This is one blade of a two-blade helicopter rotor that meshes with a second rotor. Sizes run outward from its bolt's axis, which lies 113 mm from the mast.

- 950 rpm, tip at 1,287 mm. Lift up to 351 N; pull at the root about 9 kN.
- Root fittings: 2 mm metal cheeks on both faces, 44 mm wide, from −20 to 140 mm. Bushes of 13.9 mm at the bolt, whose flanges leave 22.8 mm for blade, cheeks and glue, and 6 mm rivets at 30, 60, 90 and 120 mm.
- The other rotor's head passes below at about 220 mm. From 185 to 300 mm the blade may be at most 50 mm wide and 20 mm thick.
- Four brass weights, 165 × 12 × 6 mm with round ends, go in from below at 620, 805, 990 and 1,175 mm, 16 mm ahead of the quarter-chord line. Each has two M3 countersunk screws from above, 55 mm either side of its middle.
- Rain and spray. A polyurethane tape, 50 mm wide, is stuck round the leading edge from 525 mm to the tip, over the weights and their screws.
- 40 a year, at a low tooling cost.

Forty blades a year do not pay for laminating moulds. Spruce is light and strong along the grain, and a router cuts the whole shape from one board. Paint keeps the water out, except at the weights' pockets and screws, which it does not seal, and at the leading edge, where rain at up to 139 m/s would wear it off. There the tape does it.

The root is a plain block, 44 × 18 mm, for the cheeks. If the four rivets alone took the pull, the wood would bear 9,000 / (4 × 6 × 18) = 21 MPa along the grain.

From 185 to 300 mm the section is an oval of 44 × 18 mm, which passes over the other head. It has about 650 mm², so the pull gives 14 MPa.

It then widens to a symmetric 12 % aerofoil of 115 mm chord, constant from 520 mm to the tip. At 351 N the mean lift coefficient is about 0.6, safely short of stall.

The weights get separate pockets with 0.2 mm of play all round. The wood left between them takes each weight's pull at its own place, rather than all of it at the tip.

The part in build123d (millimetres):

```python
"""Blade right."""

import math
from functools import cache
from build123d import *

ROTOR_R = 1400
GRIP_R = 27
BLADE_BOLT_Z = 86
CHORD = 115
THICKNESS = 0.12
ROOT_W = 44
ROOT_T = 18
ROOT_X, CHEEK_X, OVAL_X, NECK_X, FULL_X = -20, 140, 185, 300, 520  # only the slim oval neck passes over the other head
TIP_X, ROOT_BORE, ROOT_RIVETS, RIVET_HOLE = ROTOR_R - GRIP_R - BLADE_BOLT_Z, 14, [(30 * k, 0) for k in (1, 2, 3, 4)], 6.1
WEIGHT_X = [620 + 185 * k for k in range(4)]
WEIGHT_Y = 16
WEIGHT_TOP = 1.8
WEIGHT_L = 165
WEIGHT_W = 12
WEIGHT_SCREWS = (-55, 55)
WEIGHT_SCREW_Z = 5
Z = Vector(0, 0, 1)
CUT = Mode.SUBTRACT


def sin(a):
    return math.sin(math.radians(a))


def cos(a):
    return math.cos(math.radians(a))


def point(place, *at):
    return (place * Pos(*at)).position


def way(place, along):
    return point(place, along) - place.position


def rounded(corners):
    """A face through corners (u, v) or (u, v, radius)."""
    spots, runs = [Vector(c[0], c[1]) for c in corners], []
    for k, (c, p) in enumerate(zip(corners, spots)):
        a, b = (spots[k - 1] - p).normalized(), (spots[(k + 1) % len(spots)] - p).normalized()
        half, r = a.get_angle(b) / 2, c[2] if len(c) > 2 else 0
        runs.append([p + a * r * cos(half) / sin(half), p + (a + b).normalized() * (r / sin(half) - r), p + b * r * cos(half) / sin(half)] if r else [p])
    edges = [Edge.make_three_point_arc(*r) for r in runs if len(r) > 1]
    edges += [Edge.make_line(a[-1], b[0]) for a, b in zip(runs, runs[1:] + runs[:1]) if (a[-1] - b[0]).length > 1e-6]
    face = Face(Wire(edges))
    return face if face.normal_at().Z > 0 else -face


def oblong(u0, u1, v0, v1, r=0):
    return [(u0, v0, r), (u1, v0, r), (u1, v1, r), (u0, v1, r)]


def prism(outline, start, end, plane=Plane.XY, mode=Mode.ADD):
    """Extrudes corners or a sketch, from start to end along the plane's normal."""
    face = rounded(outline) if isinstance(outline, list) else outline
    extrude(plane.offset(start) * face, end - start, dir=plane.z_dir, mode=mode)


def turned(profile, edge=0.4, at=Location(), mode=Mode.ADD):
    """Revolves corners (diameter, z); square outside corners get a lead-in chamfer."""
    spots, corners = [Vector(d / 2, z) for d, z in profile], []
    sense = sum(a.cross(b).Z for a, b in zip(spots, spots[1:] + spots[:1]))
    for k, p in enumerate(spots):
        a, b = spots[k - 1] - p, spots[(k + 1) % len(spots)] - p
        square = edge and p.X and abs(a.dot(b)) < 1e-6 and b.cross(a).Z * sense > 0 and min(a.length, b.length) > 2.4 * edge
        corners += [p + a.normalized() * edge, p + b.normalized() * edge] if square else [p]
    revolve(at * (Plane.XZ * rounded([(p.X, p.Y) for p in corners])), Axis(at.position, way(at, Z)), mode=mode)


def holes(spots, d, start, end):
    with Locations(*[(*tuple(p)[:2], (start + end) / 2) for p in spots]):
        Cylinder(d / 2, end - start, mode=CUT)


def naca(u):
    """Half the thickness of a four-digit section at the fraction u of its chord, for a thickness of 1."""
    return 5 * (0.2969 * math.sqrt(u) - 0.126 * u - 0.3516 * u ** 2 + 0.2843 * u ** 3 - 0.1015 * u ** 4)


FRACTIONS = [0.002, 0.012, 0.04, 0.09, 0.16, 0.25, 0.36, 0.49, 0.64, 0.81, 1]


def wing_section(plane, half):
    """A section that is symmetric about the plane's x, with a narrow land at each edge."""
    top, low = ([plane.from_local_coords((u, side * v)) for u, v in half] for side in (1, -1))
    curves = [Edge.make_spline(p, parameters=list(range(len(half)))) for p in (top, low[::-1])]
    return Wire([curves[0], Edge.make_line(top[-1], low[-1]), curves[1], Edge.make_line(low[0], top[0])])


def aerofoil(plane, lead, trail, thick, tail=0.5):
    return wing_section(plane, [(lead + (trail - lead) * u, thick * naca(u) + tail * u) for u in FRACTIONS])


def root_section(x, edge):
    """The root across the span: ROOT_T thick in the middle, and rounded down toward `edge` at both sides."""
    half = [(ROOT_W / 2 * cos(a) / cos(15), (edge + (ROOT_T - edge) * sin(a)) / 2) for a in range(15, 180, 15)]
    return wing_section(Plane.YZ.offset(x), half)


def blade_sections():
    root = [root_section(x, edge) for x, edge in ((ROOT_X, ROOT_T), (CHEEK_X, ROOT_T), (OVAL_X, 2), (NECK_X, 2))]
    return root + [aerofoil(Plane.YZ.offset(x), CHORD / 4, -CHORD * 3 / 4, CHORD * THICKNESS) for x in (FULL_X, TIP_X)]


def weight_outline(x=0, y=0, play=0):
    return oblong(x - WEIGHT_L / 2 - play, x + WEIGHT_L / 2 + play, y - WEIGHT_W / 2 - play, y + WEIGHT_W / 2 + play, WEIGHT_W / 2 + play)


@cache
def make_blade_right():
    with BuildPart() as p:
        loft([Face(w) for w in blade_sections()], ruled=True)
        holes([(0, 0)], ROOT_BORE, -ROOT_T, ROOT_T)
        holes(ROOT_RIVETS, RIVET_HOLE, -ROOT_T, ROOT_T)
        for x in WEIGHT_X:
            prism(weight_outline(x, WEIGHT_Y, 0.2), -ROOT_T, WEIGHT_TOP, mode=CUT)
            for u in WEIGHT_SCREWS:  # countersunk for ISO 10642 M3
                turned([(0, -5), (3.2, -5), (3.2, -1.75), (9.7, 1.5), (0, 1.5)], 0, Pos(x + u, WEIGHT_Y, WEIGHT_SCREW_Z), CUT)
    return p.part


result = make_blade_right()
```
